Design the member that joins knee and ankle on the outer side of a leg brace. It carries 140 N m at the knee and 135 N m at the ankle, both bending it fore and aft.

Datum: the knee axis. The upper seat is 15.04 mm wide and 6 mm deep, its middle 4 mm forward, from 9.4 to 50 mm down; closed end R3.1, floor roots R0.5. M4 screws come in at 33 and 44 mm.

The ankle axis is 410 mm down and 22 mm forward. Its socket leans 6°, top to the rear, and runs from 14 to 38 mm above that axis. It is 14.04 mm wide with R2 corners on the outer side; M4 screws at 21 and 32 mm. There the leg-side face lies 21.45 mm nearer the leg than at the knee.

Shell bosses, 10.4 mm across, pass through 106 mm down, 4 forward, and 302 down, 10.7 forward. Sweat and rain; 150 a year; keep it light.

Two seats that differ in lean and in distance from the leg must be joined without a joint in the load path. One strip of 6 mm 420 stainless does it. The laser cuts the 6° dogleg into the outline, and the brake makes two 4° bends of R14 for the 21.45 mm offset.

Hardened to 46 HRC it yields at 1,200 MPa. At the knee it is 15 mm wide: 140,000 / 225 = 620 MPa. In the middle it widens to 19 mm, which leaves room for six slots, 30 × 11 mm. They save mass near the neutral line, and the first and last take the bosses. The slotted section still sees only 140,000 / 291 = 480 MPa.

The foot is 14 mm wide, with two edges bevelled by 2 mm to clear the socket's corners: 135,000 / 173 = 780 MPa. Bevels of 0.5 mm clear the upper seat's roots. Both ends are ground, because the seats' walls take the moment. The M4 holes are tapped in the bar.

The model, in CadQuery:

```python
"""Cranked bar. The origin lies 26 mm below the knee axis and 4 mm forward, on the bar's face to the leg; x points forward, y down and z away from the leg. Levels count up from the floor, 75 mm under the ankle axis."""

from math import cos, radians, sin, tan
import cadquery as cq

ANKLE_X = -22
ANKLE_Y = -44.5
ANKLE_Z = 75
ANKLE_LEAN = 6
KNEE_Y = -67
KNEE_Z = ANKLE_Z + 410
BAR_W, BAR_T, BAR_HEAD, BAR_BEND_R, BAR_END_R, BAR_BEVEL, BAR_HOLES = 15, 6, 25, 14, 3.5, 0.5, (7, 18)
SEAT_L = 24
BAR_INSET = 16  # the bar reaches so much deeper into its seat
CRANK, SPAR_W, SPAR_LEVELS, SPAR_FOOT_R = 4, 19, (408, 392, 175, 155), 1.5
SPAR_FOOT_W = 14  # its lower end leaves the ankle's light-alloy tongue thicker walls and rounder corners
SPAR_SLOT, SPAR_SLOTS, SPAR_PITCH = (30, 11), ((4, 369), (2, 226)), 34  # slots above and below the dogleg: how many, and the first one's level
RUN_OUT = 3
SIDE_PLAY = 0.05
WASHER_T = 0.5
TAB_X, TAB_END = -4, 50
BACK_T = 3.9
HEAD_Z = BACK_T + WASHER_T + SIDE_PLAY
TONGUE_Z = 5.5
ANKLE_BAR_Y = 14
SOCKET_ROOT_R = 2
UPRIGHT = cq.Location((0, 0, 0), (1, 0, 0), 90)
KNEE = cq.Location((0, KNEE_Y, KNEE_Z)) * UPRIGHT
ANKLE = cq.Location((ANKLE_X, ANKLE_Y, ANKLE_Z), (0, 1, 0), ANKLE_LEAN) * UPRIGHT
HEAD_SEAT = cq.Location((TAB_X, SEAT_L - TAB_END, HEAD_Z), (0, 0, 1), 180)
ANKLE_SEAT = cq.Location((0, ANKLE_BAR_Y, TONGUE_Z))
SHANK = KNEE * HEAD_SEAT


def position(frame, x=0, y=0, z=0):
    """Where a point of a frame lies."""
    return (frame * cq.Location((x, y, z))).toTuple()[0]


SPAR_FOOT = SHANK.inverse * ANKLE * ANKLE_SEAT  # the ankle's seat, seen from the shank's bar
_, FOOT_Y, FOOT_Z = position(SPAR_FOOT)
SPAR_TOP, DOGLEG = position(SHANK)[2], ANKLE_Z + (TAB_X - ANKLE_X) / tan(radians(ANKLE_LEAN))  # the level at which the axes of both seats cross
SPAR_RUN = (-FOOT_Z - (2 * BAR_BEND_R + BAR_T) * (1 - cos(radians(CRANK)))) / sin(radians(CRANK))
BAR_RUNS = ((BAR_HEAD, -CRANK), (SPAR_RUN, CRANK), (FOOT_Y - SPAR_RUN, 0))


def bar_frames():
    """Where each straight run of a bar begins: y along it, z = 0 on its underside."""
    frames = [cq.Location((0, 0, 0))]
    for run, bend in BAR_RUNS[:-1]:
        centre = BAR_T + BAR_BEND_R if bend > 0 else -BAR_BEND_R
        frames.append(frames[-1] * cq.Location((0, run, centre), (1, 0, 0), bend) * cq.Location((0, 0, -centre)))
    return frames


def bar_face(z):
    """A bar's face from the side, so far over its underside: both ends of each straight run, the first and the last drawn on."""
    spans = [[0, run] for run, _ in BAR_RUNS]
    spans[0][0], spans[-1][1] = -BAR_HEAD, spans[-1][1] + 2 * RUN_OUT
    return [[position(frame, 0, y, z)[1:] for y in span] for frame, span in zip(bar_frames(), spans)]


def spar_frame(z):
    """On the middle line of the shank's bar at that level, as seen from the side."""
    x = max(DOGLEG - z, 0) * tan(radians(ANKLE_LEAN))
    return cq.Location((x, SPAR_TOP - z, 0), (0, 0, 1), -ANKLE_LEAN if z < DOGLEG else 0)


def spar_slots():
    """The middle of each slot, along the bar's sloping run."""
    start = cq.Location((0, -position(bar_frames()[1])[1], 0))
    return [start * spar_frame(first - k * SPAR_PITCH) for count, first in SPAR_SLOTS for k in range(count)]


def spar_prism():
    """The shank's bar from the side."""
    head, foot, wide = BAR_W / 2, SPAR_FOOT_W / 2, SPAR_W / 2
    levels = (*SPAR_LEVELS[:2], DOGLEG, *SPAR_LEVELS[2:])
    stations = [
        (cq.Location((0, -BAR_INSET, 0)), head),
        *zip(map(spar_frame, levels), (head, wide, wide, wide, foot)),
        (SPAR_FOOT * cq.Location((0, 0, 0), (0, 0, 1), 180), foot),
    ]
    corners = [position(frame, side * half)[:2] for side in (1, -1) for frame, half in stations[::side]]
    return (
        cq.Workplane("XY")
        .polyline(corners)
        .close()
        .extrude(6 * BAR_W, both=True)
        .edges("|Z and <Y")
        .fillet(BAR_END_R)
        .edges("|Z")
        .filter(lambda edge: edge.Center().y > FOOT_Y - SPAR_FOOT_W)
        .fillet(SPAR_FOOT_R)
    )


def bent_strip():
    under, over = bar_face(0), bar_face(BAR_T)
    profile = cq.Workplane("YZ").moveTo(*under[0][0]).lineTo(*under[0][1])
    for start, end in under[1:]:
        profile = profile.tangentArcPoint(start, relative=False).lineTo(*end)
    profile = profile.lineTo(*over[-1][1]).lineTo(*over[-1][0])
    for start, end in over[-2::-1]:
        profile = profile.tangentArcPoint(end, relative=False).lineTo(*start)
    return profile.close().extrude(4 * BAR_W, both=True)


def head_bevels(seat, start, width=BAR_W, bevel=BAR_BEVEL):
    """Clear the round roots of a seat, from the bar's end to the seat's mouth."""
    mouth = seat * cq.Location((0, SEAT_L + 0.5, 0), (1, 0, 0), 90)
    return (
        cq.Workplane(cq.Plane(mouth))
        .pushPoints([(side * width / 2, BAR_T) for side in (-1, 1)])
        .polygon(4, 2 * bevel)
        .extrude(SEAT_L + 1 - start)
    )


def make_cranked_bar():
    slots = cq.Workplane(cq.Plane(bar_frames()[1])).pushPoints(spar_slots()).slot2D(*SPAR_SLOT, 90).extrude(BAR_T)
    hole_points = [(0, y) for y in BAR_HOLES] + [position(SPAR_FOOT, 0, y)[:2] for y in BAR_HOLES]
    holes = cq.Workplane("XY").pushPoints(hole_points).circle(2).extrude(6 * BAR_T, both=True)  # M4
    return (
        bent_strip()
        .intersect(spar_prism())
        .cut(head_bevels(cq.Location((0, 0, 0)), -BAR_INSET))
        .cut(head_bevels(SPAR_FOOT, 0, SPAR_FOOT_W, SOCKET_ROOT_R))
        .cut(slots)
        .cut(holes)
    )


result = make_cranked_bar()
```
